This is the beam of a reinforced belt axis, 409 mm long between its end plates. Datum: underside z = 0, middle y = 0.

- End plates: M4 screws at (y, z) = (±13, 28.5) and (0, 42.5), 3 mm dowels at (±15.5, 22.3).
- Guide rods: two, 6 mm, full length, at (±17, 45). Rollers press on them from outside and reach in to y = ±19.
- Ball rails: one on each flank, 9 mm wide, backs at y = ±19.5, centred on z = 14.5. M3 screws every 25 mm go into a steel strip 10 × 3 mm behind.
- Belt, 16 mm wide: the lower run passes inside at z = 12.8 to 14.7, and a new belt is pushed through. Its clamps, 25 mm wide, run along the top down to z = 46.6.
- Machine frame: slot-6 nuts from below, with both ends shut.
- Switch lead: lies in a groove along either flank, 2 mm wide and 1.5 mm deep, centred on z = 25.5.

The carriage bears 500 N. We need 1,000 a year, for indoor use.

Nearly every interface runs the full length, so one 6063 extrusion provides them: rod grooves, top channel, belt void, slots and screw ports.

The rod grooves are extruded with a 6.2 mm mouth, so the rods go in from the sides. The lips are then rolled to about 5.5 mm, which holds a 6 mm rod without screws. They end at y = 18.2, 0.8 mm clear of the rollers.

The top channel is 26 mm wide with its floor at z = 46, 0.6 mm below the clamps. The void for the lower run is 24 × 12 mm. A 2 mm rib in it stands 0.9 mm under the belt and leads a new belt's end.

Extruded flanks are not true enough for two ball rails. Both seats are milled 0.5 mm deep in one setting, and each rail rests on the lower shoulder at z = 10. The side slots behind them take the steel strips.

With the ends shut, nuts enter the floor slots through 16 mm gates near one end.

The model, in CadQuery:

```python
"""Rail profile."""

import cadquery as cq

PITCH = {3: 0.5, 4: 0.7, 5: 0.8}
AXIS_Z = 32.5
GUARD_R = 20.6  # the wall round each pulley leads the belt's end round and stands too close for a tooth to jump
PROFILE_L = 409
PROFILE_W, PROFILE_H, PROFILE_WALL, PROFILE_R = 40, 49.5, 2, 0.4
SLOT_MOUTH, SLOT_LIP, SLOT_W, SLOT_DEEP = 6.2, 1.8, 10.4, 6  # slot 6
SIDE_SLOT_Z, FLOOR_SLOT_Y = 14.5, 9
LINE_Z, LINE_W, LINE_DEEP = 25.5, 2, 1.5  # groove for a switch lead
WAIST_Y, WAIST_Z = 15.5, (28, 32.5, 39, 41)
ROD_D = 6
ROD_Y = 17
ROD_Z = 45
ROD_LIP_Y = 18.2
CHANNEL_W, CHANNEL_Z, CHANNEL_EDGE = 26, 46, 0.5  # the clamp plates run in it
RETURN_W, RETURN_Z, RETURN_RIB = 24, (8, 20), 2  # void for the return run; its rib leads the belt's end into the next block
VOID_Y, VOID_Z = (9.5, 12), (22, 32, 35)  # upper void
PORTS = [(-13, 28.5), (13, 28.5), (0, 42.5)]  # M4 screw ports
PORT_TAP, PORT_BOSS = 14, 8
DOWEL_D = 3
DOWEL_Y = 15.5
DOWEL_Z = 22.3
DOWEL_DEEP = 6.5
NUT_GATE_X, NUT_GATE_L, NUT_GATE_R = 20, 16, 2.5  # slide-in nuts enter the floor slots here
RAIL_W = 9
RAIL_SEAT_Y, RAIL_SEAT_W = 19.5, 9.3  # both seats are milled in one setting, and each rail lies on the lower shoulder
RAIL_SHOULDER_Z = SIDE_SLOT_Z - RAIL_W / 2
SIDES = (-1, 1)


def both_sides(half):
    """A closed outline from its right half."""
    return half + [(-u, v) for u, v in reversed(half)]


def bar(points):
    """A closed outline, extruded over the profile's length."""
    return cq.Workplane("YZ").polyline(points).close().extrude(PROFILE_L)


def profile_section():
    y, (foot, low, high, lip) = PROFILE_W / 2, WAIST_Z
    half = [(y, 0), (y, foot), (WAIST_Y, low), (WAIST_Y, high), (ROD_LIP_Y, lip),
            (ROD_LIP_Y, PROFILE_H - 0.8), (ROD_LIP_Y - 0.8, PROFILE_H), (CHANNEL_W / 2, PROFILE_H), (CHANNEL_W / 2, CHANNEL_Z + CHANNEL_EDGE),
            (CHANNEL_W / 2 - CHANNEL_EDGE, CHANNEL_Z)]
    t_slot = bar(both_sides([(SLOT_MOUTH / 2, -1), (SLOT_MOUTH / 2, SLOT_LIP), (SLOT_W / 2, SLOT_LIP),
                             (SLOT_W / 2, SLOT_DEEP - 0.8), (SLOT_W / 2 - 0.8, SLOT_DEEP)]))
    roof = CHANNEL_Z - PROFILE_WALL
    void = both_sides([(VOID_Y[0], VOID_Z[0]), (VOID_Y[0], VOID_Z[1]), (VOID_Y[1], VOID_Z[2]), (VOID_Y[1], roof)])
    boss_y, boss_z = PORTS[2]
    upper_void = (
        bar(void)
        .cut(cq.Workplane("YZ").center(boss_y, boss_z).circle(PORT_BOSS / 2).extrude(PROFILE_L))
        .cut(cq.Workplane("YZ").center(boss_y, boss_z + PORT_BOSS / 2).rect(PORT_BOSS, PORT_BOSS).extrude(PROFILE_L))
    )

    rib_h = AXIS_Z - GUARD_R - RETURN_Z[0]
    return_void = (
        cq.Workplane("YZ")
        .center(0, sum(RETURN_Z) / 2)
        .rect(RETURN_W, RETURN_Z[1] - RETURN_Z[0])
        .extrude(PROFILE_L)
        .edges("|X")
        .fillet(1.5)
        .cut(cq.Workplane("YZ").center(0, RETURN_Z[0] + rib_h / 2).rect(RETURN_RIB, rib_h).extrude(PROFILE_L))
    )

    section = bar(both_sides(half))
    for s in SIDES:
        section = section.cut(t_slot.translate((0, s * FLOOR_SLOT_Y, 0)))
        section = section.cut(t_slot.rotate((0, 0, 0), (1, 0, 0), s * 90).translate((0, s * y, SIDE_SLOT_Z)))
    section = section.cut(
        cq.Workplane("YZ").pushPoints([(s * y, LINE_Z) for s in SIDES]).rect(2 * LINE_DEEP, LINE_W).extrude(PROFILE_L)
    )
    section = (
        section.edges("|X")
        .filter(lambda e: e.Center().z < 1e-3 or abs(e.Center().y) > y - 1e-3)
        .fillet(PROFILE_R)
    )
    return (
        section.cut(return_void)
        .cut(upper_void)
        .cut(cq.Workplane("YZ").pushPoints([(s * ROD_Y, ROD_Z) for s in SIDES]).circle(ROD_D / 2).extrude(PROFILE_L))
        .cut(cq.Workplane("YZ").pushPoints(PORTS).circle((4 - PITCH[4]) / 2).extrude(PROFILE_L))
    )


DOWELS = [(s * DOWEL_Y, DOWEL_Z) for s in SIDES]
NUT_GATES = [(NUT_GATE_X, s * FLOOR_SLOT_Y) for s in SIDES]


def make_profile():
    part = profile_section()
    for x, inward in (0, 1), (PROFILE_L, -1):
        end = cq.Workplane("YZ", origin=(x, 0, 0))
        part = part.cut(end.pushPoints(PORTS).circle(4 / 2).extrude(inward * PORT_TAP))
        part = part.cut(end.pushPoints(DOWELS).circle(DOWEL_D / 2).extrude(inward * DOWEL_DEEP))
    gates = (
        cq.Workplane("XY")
        .pushPoints(NUT_GATES)
        .rect(NUT_GATE_L, SLOT_W)
        .extrude(SLOT_LIP)
        .edges("|Z")
        .fillet(NUT_GATE_R)
    )
    return part.cut(gates)


rail_seats = (
    cq.Workplane("YZ")
    .pushPoints([(s * PROFILE_W / 2, RAIL_SHOULDER_Z + RAIL_SEAT_W / 2) for s in SIDES])
    .rect(PROFILE_W - 2 * RAIL_SEAT_Y, RAIL_SEAT_W)
    .extrude(PROFILE_L)
)

result = make_profile().cut(rail_seats)
```
